At up to 1,000 rpm, in either direction, this part draws dusty and sometimes wet air at up to 40 °C through an intake behind it and sends it forward along a motor's frame. Measured rearward from a shoulder on the shaft, its seat is 24.1 mm in diameter with a flat 10.5 mm from the axis, and a circlip on the shaft closes the seat at 24.15 mm. A cowl surrounds it, 215 mm across inside as far as 25 mm and narrowing to about 179 mm at the intake face at 53 mm, while the bearing shield ends 4.5 mm ahead of the shoulder; keep 3 mm clear of both, and plan for 20,000 a year.

Since the motor may run either way, the nine blades are straight and radial. They stand on a 172 mm back plate, which leaves a ring 21.5 mm wide inside the cowl for the air to turn forward. At 34 mm high they stay 19 mm from the intake face. Toward the hub they fall to about 17 mm, so that pliers reach the circlip.

The shape opens in one direction, so PP-GF30 can be injection moulded in a plain two-part mould. Plate and blade roots are both 2.5 mm thick, and the blades taper to about 1.7 mm for draft. Spinning hardly loads it: at a rim speed of 9 m/s the stress is about 1,130 × 9² = 0.09 MPa.

The bore, drafted from both ends, grips the shaft by 0.1 mm at mid-length only. The flat carries the torque. The hub is 24 mm long, so 0.15 mm is left before the circlip for moulding scatter.

CAD program (CadQuery, mm):

```python
"""Fan."""

from math import radians, tan
import cadquery as cq

FAN_BORE = 24
FAN_FLAT = 10.5
FAN_HUB_L = 24
FAN_R, FAN_WALL, FAN_HUB_D, BLADES, BLADE_H = 86, 2.5, 30.5, 9, 34


def slope(length, angle):
    return length * tan(radians(angle))


def turned(*points):
    """A body of revolution about z, from (radius, z) corners."""
    return cq.Workplane("XZ").polyline(points).close().revolve(360, (0, 0), (0, 1))


root, half = FAN_BORE / 2 + 1, FAN_WALL / 2 - slope(BLADE_H, 0.7)
blade = (
    cq.Workplane("YZ")
    .polyline([(-FAN_WALL / 2, 0), (FAN_WALL / 2, 0), (half, BLADE_H + 1), (-half, BLADE_H + 1)])
    .close()
    .extrude(FAN_R)
    .intersect(turned((root, 1), (FAN_R - 1, 1), (FAN_R - 2, BLADE_H - 8), (FAN_R - 10, BLADE_H), (FAN_R / 2, BLADE_H), (root, FAN_HUB_L - 8)))
)

r, waist, draft = FAN_BORE / 2, FAN_HUB_L / 2, slope(FAN_HUB_L / 2, 0.55)
# a light push fit, drafted from both ends; the flat drives, shoulder and circlip hold
flat = (
    cq.Workplane("YZ")
    .polyline([(FAN_FLAT + draft, 0), (FAN_BORE, 0), (FAN_BORE, FAN_HUB_L), (FAN_FLAT + draft, FAN_HUB_L), (FAN_FLAT, waist)])
    .close()
    .extrude(r, both=True)
)
bore = turned((0, 0), (r + draft, 0), (r, waist), (r + draft, FAN_HUB_L), (0, FAN_HUB_L)).cut(flat)

fan = (
    turned((0, 0), (FAN_R, 0), (FAN_R - 0.05, FAN_WALL), (FAN_HUB_D / 2, FAN_WALL), (FAN_HUB_D / 2 - 0.4, FAN_HUB_L), (0, FAN_HUB_L))
    .edges("%CIRCLE")
    .edges(cq.selectors.RadiusNthSelector(1))  # the foot of the hub
    .fillet(1.2)
)
for i in range(BLADES):
    fan = fan.union(blade.rotate((0, 0, 0), (0, 0, 1), i * 360 / BLADES))

result = fan.cut(bore)
```
